Inside a control cabinet, a mounting plate with inverters and breakers has to stand clear of the rear wall. You're designing the supports at its corners.
- Plate: 720 × 1,440 × 4, with a 9 mm hole near each corner. Loaded, it weighs about 63 kg.
- Rear wall: painted steel sheet, 2 thick, which must stay closed against dust.
- Distance from the wall's inner face to the plate's back: 24.
- The plate goes in, and comes out, from the front, with M8 screws. Nobody can reach behind it.
- The cabinet travels by lorry and forklift.
- Four to a cabinet, 160 a year.

With no way to reach behind the plate, the thread has to stay in the cabinet. So each support is a short round bar, welded to the wall and tapped at its free end.

Each carries a quarter of 63 kg, 155 N, at up to 24 mm from the wall. That is 3.7 N m, which bends a Ø20 bar with under 5 MPa. The diameter is there for the wall's sake: the weld ring spreads the load over more of the 2 mm sheet, and the end gives the plate a broad seat.

The bar is S235, sawn to 24, and drilled and tapped M8 in a jig. The thread is 12 deep, and a 12 mm screw uses 8 of it below the plate. The drill's point stops about 7 short of the wall, so no hole is opened to the dust.

CAD program (FreeCAD, mm):

```python
"""Gear post."""

import math
import FreeCAD as App
import Part
from FreeCAD import Vector

G_EIGHTH = 9.73  # ISO 228 G1/8
PITCH = {G_EIGHTH: 0.907, 3: 0.5, 4: 0.7, 5: 0.8, 6: 1, 8: 1.25, 10: 1.5, 12: 1.75, 16: 2, 20: 2.5, 22: 1, 36: 2}
TAP_DRILL = {G_EIGHTH: 8.8, 3: 2.5, 4: 3.3, 5: 4.2, 6: 5, 8: 6.8, 10: 8.5, 12: 10.2, 16: 14, 20: 17.5}
DRILL_POINT = 140

SKIN = 2
POST = 20
PLC = (810, 400, 1700)
GEAR_PLATE = (720, 1440, 4)
GEAR_PLATE_AT = 370


def spin(profile):
    """Revolves a half section (r, z) about the z axis."""
    points = [Vector(r, 0, z) for r, z in profile]
    face = Part.Face(Part.makePolygon(points + points[:1]))
    return face.revolve(Vector(0, 0, 0), Vector(0, 0, 1), 360)


def drilled_depth(size, depth):
    """How deep the full diameter of the drill goes."""
    return depth + 3 * PITCH[size]


def tapped(point, size, depth):
    r, core, end = size / 2, TAP_DRILL[size] / 2, drilled_depth(size, depth)
    tip = end + core / math.tan(math.radians(DRILL_POINT / 2))
    tool = spin([(0, 0), (r, 0), (r, -depth), (core, -depth), (core, -end), (0, -tip)])
    return tool.translated(point)


def post(diameter, length, size):
    """A round bar, tapped at its upper end."""
    bar = Part.makeCylinder(diameter / 2, length)
    return bar.cut(tapped(Vector(0, 0, length), size, 1.5 * size))


GEAR_POST = PLC[1] - SKIN - GEAR_PLATE_AT - GEAR_PLATE[2]

result = post(POST, GEAR_POST, 8)
Part.show(result)
```
